- Covers and carries the sensors on a spraying drone's nose. 500 a year.
- Datum: the nose's back plate, on the LiDAR's axis; x to the drone's right, y forward, z up.
- The nose shell behind it is 252 wide, z = −73 to 67 and 104 deep, with 1.5° draft and its front edges rounded at 19. Its wall is 2.5 thick, with 3.4 screw holes at x = 0, z = −42 and 37.
- The back plate has a tongue 84 wide, z = −94 to 89, that closes the panel's rear.
- LiDAR: 48 mm barrel. Its flange has 3.4 holes at (22, −22) and (−22, 22) in x and z. The half-dome starts 13.5 ahead of the flange's front face and must see past the panel.
- Forward camera: 14 lens, 22 body, 11 deep, at z = 60.
- Downward camera: 22 lens, 28 body, 11 deep, at y = 54. Both cameras are glued to the panel's inside.
- Sun, rain, chemicals, knocks in handling.

This is a visible shell with several seats, exposed to sun, so it is injection moulded in ASA, which weathers well. The wall is 2.5 mm with 1.5° draft.

The panel is 84 mm wide to match the tongue and wraps over the shell's front, top and bottom with a 0.3 mm gap. Below the shell it stands out about 21 mm, enough for the downward camera's 11 mm body above the wall. The chin is rounded at 55 mm.

Its face is at y = 126. The LiDAR's bosses end at y = 114.5, so the half-dome starts 2 mm ahead of the face and its view is free. Two more bosses end on the shell's face and take tapping screws from inside, so no screw shows. All four are 6.8 mm across with a cored 2.4 mm pilot.

The LiDAR and forward camera openings lie along the draw and are moulded. The downward lens hole lies across it, so it is drilled afterwards, which saves a slide.

CAD program (CadQuery, mm):

```python
"""Centre panel, drawn where it stands on the drone: forward is -y, and +x is the drone's left.

The back plate's front is at y = -262.155, the LiDAR's axis at x = 0, z = 545.
"""

import math
import cadquery as cq

BEAM_W = 31.75
CROSS_Y = -244
BULKHEAD_T, NOSE_WALL, NOSE_DRAFT = 2.28, 2.5, 1.5
NOSE_Y = CROSS_Y - BEAM_W / 2 - BULKHEAD_T
NOSE_BODY = (126, 472, 612, 30, 104, 19)
PANEL_HALF, PANEL_Z, PANEL_DEPTH, PANEL_CHIN = 42, (451, 634), 126, 55
LIDAR_Z, LIDAR_D, LIDAR_SCREWS, CAMERA_Z, DOWN_CAMERA, DOWN_LENS = 545, 48, [(-22, -22), (22, 22)], 605, 60, 22
PANEL_SCREWS = (503, 582)

NOSE_LEAN = math.tan(math.radians(NOSE_DRAFT))
NOSE_FRONT, PANEL_INSIDE = NOSE_BODY[4], PANEL_DEPTH - NOSE_WALL


def plug(d, x, z, start, end, draft):
    """A round plug between two depths forward of the rim; it narrows toward the end."""
    length = abs(end - start)
    way = cq.Vector(0, -1 if end > start else 1, 0)
    tip = d / 2 - length * math.tan(math.radians(draft))
    return cq.Workplane(obj=cq.Solid.makeCone(d / 2, tip, length, cq.Vector(x, NOSE_Y - start, z), way))


def nose_lobe(lobe, inset):
    half, bottom, top, corner, depth, edge = lobe
    back = 2 * bool(inset)
    side = inset - back * NOSE_LEAN
    profile = cq.Sketch().rect(2 * (half - side), top - bottom - 2 * side).vertices().fillet(corner - side)
    return (
        cq.Workplane("XZ", origin=(0, NOSE_Y + back, (bottom + top) / 2))
        .placeSketch(profile)
        .extrude(depth - inset + back, taper=NOSE_DRAFT)
        .faces("<Y")
        .edges()
        .fillet(edge - inset)
    )


def panel_body(inset):
    back = 2 * bool(inset)
    side = inset - back * NOSE_LEAN
    lump = (
        cq.Workplane("XZ", origin=(0, NOSE_Y + back, sum(PANEL_Z) / 2))
        .rect(2 * (PANEL_HALF - side), PANEL_Z[1] - PANEL_Z[0] - 2 * side)
        .extrude(PANEL_DEPTH - inset + back, taper=NOSE_DRAFT)
    )
    for z, r in zip(PANEL_Z, (PANEL_CHIN, 12)):
        front_edge = cq.selectors.NearestToPointSelector((0, NOSE_Y - PANEL_DEPTH, z))
        lump = lump.edges(front_edge).fillet(r - inset)
    return (
        lump.edges()
        .filter(lambda e: abs(e.Center().x) > 20 and e.Center().y < NOSE_Y - 1)
        .fillet(7 - inset)
    )


DOWN_PLANE = cq.Plane(
    origin=(0, NOSE_Y - DOWN_CAMERA + 6, PANEL_Z[0] + NOSE_WALL + (DOWN_CAMERA - 6) * NOSE_LEAN),
    xDir=(1, 0, 0),
    normal=(0, -NOSE_LEAN, -1),
)
LIDAR_SEAT = PANEL_INSIDE - 9


def panel_bosses():
    """Each with its cored pilot hole."""
    bosses = [((0, z), NOSE_FRONT) for z in PANEL_SCREWS] + [((x, LIDAR_Z + z), LIDAR_SEAT) for x, z in LIDAR_SCREWS]
    return [
        plug(6.8, *spot, PANEL_INSIDE + 1.2, end, 1).cut(plug(2.4, *spot, end, PANEL_INSIDE, 0.3))
        for spot, end in bosses
    ]


def panel_openings():
    return [
        plug(d, 0, z, PANEL_DEPTH + 0.5, PANEL_INSIDE - 0.5, 1)
        for d, z in ((LIDAR_D + 0.6, LIDAR_Z), (14.5, CAMERA_Z))
    ]


panel = panel_body(0).cut(panel_body(NOSE_WALL)).cut(nose_lobe(NOSE_BODY, -0.3))
for boss in panel_bosses():
    panel = panel.union(boss)
for opening in panel_openings():
    panel = panel.cut(opening)
panel = panel.cut(plug(6, 22, CAMERA_Z + 3, PANEL_DEPTH, PANEL_DEPTH - 0.6, 5))

down_hole = cq.Workplane(DOWN_PLANE).workplane(offset=-1).circle((DOWN_LENS + 0.5) / 2).extrude(NOSE_WALL + 2)
panel = panel.cut(down_hole)

result = panel
```
